If a robot's waist runs away, a pin on the turning side must be caught before cables tear. This part catches it, and is sacrificed.

Positions are from the waist axis, y outward.
- The pin is 20 mm across, on a 120 mm radius, and arrives from either side.
- Energy to absorb: 430 J.
- The fixed base has a pocket in its underside, 132 mm wide and 20 mm deep, open outward. In it are two M12 threads at x = ±50, y = 148.
- The turning face passes 3 mm below the base and ends at a radius of 145 mm. The pin stands 20 mm above it. A turning flange reaches out to a radius of 100 mm.
- It is changed from below, with the robot in place.
- 100 a year, plus spares.

I want the energy to go into bending cheap steel, not into the base. So the plate has a tongue that reaches in across the pin's path and yields at its root.

S355 is tough and of known yield. A root 26 mm wide in 20 mm plate gives way at 345 × 20 × 26² / 4 ≈ 1.2 kN m, so 430 J bends it by about 20°. The tongue yields first at the root, 48 mm from the pin's circle; its taper to 12 mm at the tip spreads the bend a little way along it. The tip ends at 103 mm and clears the turning flange by 3 mm.

The tongue springs from a band 34 mm deep, outside the screws. Two arms, 28 mm wide, come back from it to the M12 holes. At 20 mm thick, the plate fills the pocket's depth and keeps the 3 mm to the turning face. The cap screws' heads, 18 mm across, hang 12 mm lower, but outside the turning part: their centres are 156 mm from the waist axis, which leaves 156 − 9 − 145 = 2 mm.

Laser cutting makes the outline, with 5 mm radii at the corners. Only the two holes are drilled.

The part in CadQuery (millimetres):

```python
"""Stop plate."""

import cadquery as cq

CLEAR = {3: 3.4, 4: 4.5, 5: 5.5, 6: 6.6, 8: 9, 10: 11, 12: 13.5, 16: 18, 20: 22}
STOP_PLATE_T, STOP_ARM_W, STOP_BACK_W, STOP_SCREW_AT, TONGUE_TIP, TONGUE_ROOT = 20, 28, 34, (50, 148), (12, 103), (26, 168)  # tongue: width, y

STOP_SCREWS = [(side * STOP_SCREW_AT[0], STOP_SCREW_AT[1]) for side in (-1, 1)]

(x, y), arm = STOP_SCREW_AT, STOP_ARM_W / 2
(tip_w, tip), (root_w, root) = TONGUE_TIP, TONGUE_ROOT
side = [(tip_w / 2, tip), (root_w / 2, root), (x - arm, root), (x - arm, y - arm), (x + arm, y - arm), (x + arm, root + STOP_BACK_W)]

result = (
    cq.Workplane("XY")
    .polyline(side + [(-u, v) for u, v in side[::-1]])
    .close()
    .extrude(STOP_PLATE_T)
    .edges("|Z")
    .fillet(5)
    .faces(">Z")
    .workplane(origin=(0, 0, 0))
    .pushPoints(STOP_SCREWS)
    .hole(CLEAR[12])
)
```
